A sprung lever keeps peeled film taut in a tape feeder and tells a photo switch when slack appears. Coordinates are rearward and up from its pivot, and outward from its inner face. The pivot bush has a 4 mm spigot, flared to 4.6 mm at the inner face; a roller stud with a 3 mm spigot sits at (40, -17). The rollers begin 0.95 mm out. A 3 mm stop pin at (9.5, -17.5) sets the low end; the lever rises 13°, where a rib of the frame must stop it. The rib's flat top runs from (-37, -11.1) to (-15, -11.1) and reaches 1.4 mm out. A 1.3 N spring hooks on at (19.7, -23), 3.4 mm out, and pulls toward (-7, -35.5). The switch's slot, 3.8 mm wide, runs from (22.2, -35.7) to its mouth at (27.9, -29.4) and spans 1.1 to 5.9 mm out; its beam must clear at 9° of lift. Film pulls with up to 2.5 N, indoors. Make 20,000 a year.

Everything the lever touches lies in one plane or a few millimetres outside it, so one stamping can do it all. It is 304 sheet, 0.8 mm thick, which leaves 0.15 mm to the rollers.

Flag and spring tab are bent outward from the same sheet instead of being added. The flag reaches 5.6 mm out, across nearly all of the switch's depth. It is slanted about 5° to the slot, because it swings on an arc and would otherwise come close to one prong.

The tab is 4 mm wide with a half-round notch of 0.9 mm radius in each edge. The spring's hook lies round the 2.2 mm neck between them and cannot wander. The lower edge forms a nose that rests on the stop pin. In front of the pivot a tail comes down on the frame's rib at 13° and ends the lift. The pivot hole is countersunk on the inner face, so the flared bush ends flush there. A window opens the arm between pivot and roller.

The part in CadQuery (millimetres):

```python
"""Near tension lever."""

import math
import cadquery as cq


def polar(centre, radius, angle, aside=0):
    """The place at a radius and angle from a centre, and `aside` to the left of that ray."""
    c, s = math.cos(math.radians(angle)), math.sin(math.radians(angle))
    return (centre[0] + radius * c - aside * s, centre[1] + radius * s + aside * c)


TENSION = (210, 114)
TENSION_ROLLER = (250, 97)
LEVER_Y, LEVER_T = 1.1, 0.8
BUSH_D = 4.6
BUSH_SPIGOT = 4
STUD_SPIGOT = 3
TENSION_STOP, TENSION_STOP_ANGLE = (219.5, 96.5), 41
TENSION_ANCHOR, TENSION_SPRING_ANGLE, TENSION_SPRING_L, TENSION_SPRING_Y = (203, 78.5), 25, 30.3, 4.5
TENSION_SPRING = polar(TENSION_ANCHOR, -0.95, TENSION_SPRING_ANGLE)
SWITCH = (226.5, 72)
SWITCH_ANGLE = 48
FLAG_ENDS = [(9.1, 2.1), (19, 1.2)]  # along the switch's slot and aside: slanted, so that the inner end's arc is centred between the prongs
FLAG = [polar(SWITCH, along, SWITCH_ANGLE, aside) for along, aside in FLAG_ENDS]  # it leaves the beam at 9 degrees of lift, when the lever holds 4 mm of film
SPRING_TAB = [polar(TENSION_SPRING, TENSION_SPRING_L + 0.15, TENSION_SPRING_ANGLE, aside) for aside in (2, -2)]
TENSION_LEVER = [(185.5, 107.2, 0.7), (208.5, 121, 6), (220.5, 111.5, 6), (243.5, 102, 5), (256, 103, 5.5), (255.5, 90.5, 5.5), (245, 91, 4),
                 (242, 97, 1.5), (238, 97, 1), (240, 89, 1), FLAG[1], FLAG[0], (229.6, 81.7, 0.5), (235.2, 87.5, 2), (233.5, 91.6, 1),
                 SPRING_TAB[1], SPRING_TAB[0], (228.2, 94, 0.4), (*polar(TENSION_STOP, 1.5, TENSION_STOP_ANGLE, -5), 1),
                 (*polar(TENSION_STOP, 1.5, TENSION_STOP_ANGLE, 12.5), 3), (198, 108.6, 5)]
TENSION_WINDOW = [(221, 108, 0.6), (227, 101, 6), (235.5, 97, 1), (236.5, 101.5, 1.5)]


def outline(plane, corners):
    """A closed wire on a plane, through corners (x, y) or (x, y, radius)."""
    points = [cq.Vector(c[0], c[1]) for c in corners]
    turns = []
    for k, (p, corner) in enumerate(zip(points, corners)):
        if len(corner) == 2:
            turns.append([p])
            continue
        a, b = (points[k - 1] - p).normalized(), (points[(k + 1) % len(points)] - p).normalized()
        half = math.acos(a.dot(b)) / 2
        run = corner[2] / math.tan(half)
        turns.append([p + a * run, p + (a + b).normalized() * (corner[2] * (1 / math.sin(half) - 1)), p + b * run])
    wire = cq.Workplane(plane).moveTo(turns[-1][-1].x, turns[-1][-1].y)
    for turn in turns:
        wire = wire.lineTo(turn[0].x, turn[0].y)
        if len(turn) == 3:
            wire = wire.threePointArc((turn[1].x, turn[1].y), (turn[2].x, turn[2].y))
    return wire.close()


def about(origin, corners):
    """Side-view places, measured from a piece's own origin."""
    return [(c[0] - origin[0], c[1] - origin[1], *c[2:]) for c in corners]


def flange(p, q, t, reach):
    """A square bend on the edge p to q of a sheet t thick (metal to the left), and its leg to y = -reach."""
    along = cq.Vector(q[0] - p[0], 0, q[1] - p[1])
    out = cq.Vector(along.z, 0, -along.x)
    section = [(-0.1, 0), (2 * t, 0, 2 * t), (2 * t, -reach), (t, -reach), (t, -t, t), (-0.1, -t)]
    return outline(cq.Plane((p[0], 0, p[1]), out, along), section).extrude(along.Length)


def spring_tab(p, q, t, spring_y, notch):
    """A flange with a half-round notch in each edge, for the hook of a spring at y = -spring_y."""
    out = (q[1] - p[1], 0, p[0] - q[0])
    leg = flange(p, q, t, spring_y + notch + 1.2 * t)
    for x, h in (p, q):
        leg = leg.cut(cq.Workplane(cq.Plane((x, -spring_y, h), (0, 1, 0), out)).circle(notch).extrude(3 * t))
    return leg


t = LEVER_T
roller_x, roller_z = about(TENSION, [TENSION_ROLLER])[0]

lever = (
    outline("XZ", about(TENSION, TENSION_LEVER)).extrude(t)
    .cut(outline("XZ", about(TENSION, TENSION_WINDOW)).extrude(t))
    .union(flange(*about(TENSION, FLAG), t, 5.6))
    .union(spring_tab(*about(TENSION, SPRING_TAB), t, TENSION_SPRING_Y - LEVER_Y, 0.9))
)
lever = (
    lever.copyWorkplane(cq.Workplane("ZX"))
    .pushPoints([(0, 0)]).cskHole(BUSH_SPIGOT, BUSH_D, 90)
    .pushPoints([(roller_z, roller_x)]).hole(STUD_SPIGOT)
)

result = lever
```
